Two motor controllers of 0.75 kg each need a carrier low in the hull of a battery-driven tracked platform. It rests on the top edges of two lengthwise upright steel plates, each 8 mm thick, with their middles 36 mm to either side of the machine's centreline. Each controller has a foot 218 x 89 mm and 4 mm thick, centred 48.5 mm from the centreline, with four M4 x 8 screws on 206 x 60 mm put in from above. Nobody can reach underneath once the hull is closed. Batteries stand 114 mm from the centreline on both sides. The machine shakes on rough ground and gets wet. 150 a year are needed.

The load is small, so access decides the shape. Since no nut can be held from below, the screws must find their thread in the carrier itself. A flat plate of 4 mm mild steel does that: an M4 thread gets nearly six turns, and an 8 mm screw through the 4 mm foot ends flush with the underside.

I make it 240 x 200 mm. The two feet together cover 218 x 186, so a rim of 11 mm remains at the ends and 7 at the sides, and the batteries stay 14 mm away. The plate overhangs its supports by 60 mm on each side, which is short for 0.75 kg. All eight holes fall clear of the supporting plates, with the inner rows 18.5 mm from the centreline and the outer ones at 78.5.

It is laser-cut with 8 mm corners, then drilled and tapped, welded to the two uprights and painted with the hull.

CAD program (FreeCAD, mm):

```python
"""Controller tray."""

import FreeCAD as App
import Part
from FreeCAD import Vector

SIDES = (-1, 1)  # right, left
THIN = 4
TRAY = (240, 200)
CONTROLLER_Y = 48.5
CONTROLLER_HOLES = (206, 60)


def grid(length, width, x=0, y=0):
    return [(x + a * length / 2, y + b * width / 2) for a in SIDES for b in SIDES]


def plate(length, width, radius, thickness, *holes):
    """A flat piece on z = 0; each of holes is (diameter, places)."""
    piece = Part.makeBox(length, width, thickness, Vector(-length / 2, -width / 2, 0))
    corners = [e for e in piece.Edges if e.BoundBox.ZLength > thickness / 2]
    piece = piece.makeFillet(radius, corners)
    for diameter, places in holes:
        piece = piece.cut([
            Part.makeCylinder(diameter / 2, thickness + 2, Vector(x, y, -1))
            for x, y in places
        ])
    return piece


CONTROLLER_SCREWS = [p for s in SIDES for p in grid(*CONTROLLER_HOLES, 0, s * CONTROLLER_Y)]

result = plate(*TRAY, 8, THIN, (4, CONTROLLER_SCREWS))
Part.show(result)
```
